Inside each arm of a drone runs a loom of two power wires and two signal wires. Something must hold it in the middle of the tube at both ends, off the sawn edges.

- The tube's bore is 23.4 mm.
- The loom is about 7.6 mm across.
- Its plugs are wider than that, and they are already on when this part is fitted.
- The rotors shake the arm at 50 to 70 Hz. The part must stay put without glue.
- Fitted by hand, and removable for a new loom.
- Outdoor use, from frost to hot sun.
- Eight per craft, 480 a year.

Since the plugs are on already, the bush has to open and go round the loom. A 0.6 mm slit from bore to rim allows that.

Soft EPDM suits the weather and doesn't cut the wires' insulation. The disc is 23.9 mm across, 0.5 mm more than the tube's bore, so it grips when pushed in, and the tube then holds the slit shut. The 7.6 mm bore fits the loom.

At 5 mm thick it has enough edge to sit square in the tube. The shape is the same through its whole thickness, so it is laser-cut from sheet. Even 480 a year need no mould.

CAD program (OpenSCAD, mm):

```openscad
// Wire bush.
// Slit, so that it goes round the finished harness before it is pushed into the tube.

$fn = 96;

TUBE_D = 25;
ARM_WALL = 0.8;
BUSH_T = 5;
BUSH_BORE = 7.6;
RUBBER_GRIP = 0.5;  // interference in the tube's bore, on the diameter
SLIT = 0.6;

eps = 0.01;

module wire_bush() {
    difference() {
        cylinder(d = TUBE_D - 2 * ARM_WALL + RUBBER_GRIP, h = BUSH_T);
        translate([0, 0, -eps])
            cylinder(d = BUSH_BORE, h = BUSH_T + 2 * eps);
        translate([-TUBE_D, -SLIT / 2, -eps])
            cube([TUBE_D, SLIT, BUSH_T + 2 * eps]);
    }
}

wire_bush();
```
